Inside a serving robot, a small frame carries the mast of its lift and an electronics deck. This piece joins the front and rear uprights on one side, which are 20 mm square steel tubes of 1.5 mm wall with their centres 128 mm apart. Its top must lie level with the front upright's top, because the 2 mm deck rests on both. The deck is held there by two 3.5 mm tapping screws, 30 mm each side of the piece's middle. When somebody leans on the robot's tray, the mast pushes forward and puts about 400 N along this piece. The front upright stands on its foot 188 mm below this piece's middle, and no diagonal braces the two uprights. It stays dry indoors. Fifty are needed each year.

This is a short strut with a flat top, and it has to join steel uprights, so I weld it in from the same 20 x 20 x 1.5 mm tube in S235. Equal walls weld evenly, and the frame's tubes need only one stock size.

The length is the gap between the uprights: 128 - 20 = 108 mm, cut square at both ends. The section is about 110 mm², so 400 N along it gives under 4 MPa. Bending counts for more, since only the stiff corners keep the uprights from leaning: if the foot gives no hold, the front upright puts 400 N x 188 mm = 75 N m into this piece's end. With a section modulus of about 600 mm³ that is 125 MPa, and under 130 MPa in all, against a yield point of 235 MPa. The size that suits the joint is thus strong enough, with welds all round. Two 2.8 mm holes through the top wall, 60 mm apart, take the deck's tapping screws directly in the 1.5 mm steel, with no nuts inside a closed tube. The seam across the top at the front upright lies under the deck, so it is welded through the wall and ground flush. Powder coating follows the welding, so that it covers the seams.

The part in CadQuery (millimetres):

```python
"""Frame side tube. Its length runs along z, with the origin in its middle, and its top looks to +x."""

import cadquery as cq

TUBE = 20  # square steel tube
TUBE_WALL = 1.5
TUBE_R = 2
FRAME_Y = (-70, 58)  # front and rear legs
FRAME_SPAN = FRAME_Y[1] - FRAME_Y[0]
DECK_SCREW_PITCH = 60
SIDES = (1, -1)


def tube(length, size=(TUBE, TUBE), wall=TUBE_WALL):
    outer = cq.Workplane("XY").box(*size, length).edges("|Z").fillet(TUBE_R)
    bore = (
        cq.Workplane("XY")
        .box(*[side - 2 * wall for side in size], length)
        .edges("|Z")
        .fillet(max(TUBE_R - wall, 0.5))
    )
    return outer.cut(bore)


SIDE_L = FRAME_SPAN - TUBE

screw_holes = (
    cq.Workplane("YZ", origin=(TUBE / 2, 0, 0))
    .pushPoints([(0, s * DECK_SCREW_PITCH / 2) for s in SIDES])
    .circle(2.8 / 2)
    .extrude(-(TUBE_WALL + 1))
)

result = tube(SIDE_L).cut(screw_holes)
```
